- One side of the swinging fork that holds an aircraft's nose wheel. Two stand face to face, 128 apart inside.
- Datum: the axle's centre; z up along the leg, y aft, square to it.
- Three pins of 20 diameter join the pair, each with an M10 screw at its end: axle at (0, 0), pivot at (0, 190), damper pin at (-103, 142).
- The leg leans back 29° from upright.
- Load: 482 kg once on the nose wheel, 4.7 kN straight up, shared by both plates.
- The fork swings 14° about its pivot: 12° up and 2° down from the position given here. The full load pushes it fully up.
- Stones, mud and rain.
- 96 a year.

All three pins are parallel, so a flat plate can join them, and one shape serves both sides. I laser-cut it from 6 mm 7075-T6 and paint it against the wet.

With the fork fully up, the plates lean 29 + 12 = 41° from upright. Across them the load is then 4.7 × sin 41° = 3.1 kN, half of it on each plate. Just below the damper's branch, 77 mm above the axle, that bends the plate by 119 N m. It is 55 mm wide there, so bending gives 39 MPa; the thrust along the plate adds 5 MPa, which makes about 45 MPa. The spare strength is for side loads, which bend the plates the weak way; the three clamped pins make the pair work as a frame.

The outline widens from the axle toward the pivot and branches forward to the damper, with a 40 mm radius in the inner corner. A 44 mm hole removes metal between pivot and damper pin. The pin holes are 10.2 mm, close round the M10 screws, which work in shear.

The part in FreeCAD (millimetres):

```python
"""Fork plate."""

import FreeCAD as App
import Part
from FreeCAD import Vector
import math

PLATE = 6.0
PIN_BOLT_HOLE = 10.2
NOSE_PIVOT = 190
NOSE_PIN = (-103, 142)


def outline(corners, x):
    """A face inside the (y, z, radius) corners, each rounded by its radius, in the plane at x."""
    arcs = []
    for before, here, after in zip(corners[-1:] + corners, corners, corners[1:] + corners[:1]):
        point, radius = Vector(x, here[0], here[1]), here[2]
        back = (Vector(x, before[0], before[1]) - point).normalize()
        ahead = (Vector(x, after[0], after[1]) - point).normalize()
        half = back.getAngle(ahead) / 2
        reach = radius / math.tan(half)
        middle = point + (back + ahead).normalize() * (radius / math.sin(half) - radius)
        arcs.append((point + back * reach, middle, point + ahead * reach))
    edges = []
    for (start, middle, end), following in zip(arcs, arcs[1:] + arcs[:1]):
        edges.append(Part.Arc(start, middle, end).toShape())
        edges.append(Part.LineSegment(end, following[0]).toShape())
    return Part.Face(Part.Wire(edges))


y, z = NOSE_PIN
corners = [(-22, -20, 18), (-32, z - 50, 40), (y - 18, z - 18, 16), (y - 18, z + 16, 16), (-8, NOSE_PIVOT + 24, 22), (24, NOSE_PIVOT + 18, 20), (22, -20, 18)]
rounds = [(*at, PIN_BOLT_HOLE) for at in ((0, 0), (0, NOSE_PIVOT), NOSE_PIN)] + [(-22, z - 4, 44)]

plate = outline(corners, -PLATE / 2).extrude(Vector(PLATE, 0, 0))
holes = [Part.makeCylinder(d / 2, PLATE + 2, Vector(-PLATE / 2 - 1, u, v), Vector(1, 0, 0)) for u, v, d in rounds]

result = plate.cut(holes)
Part.show(result)
```
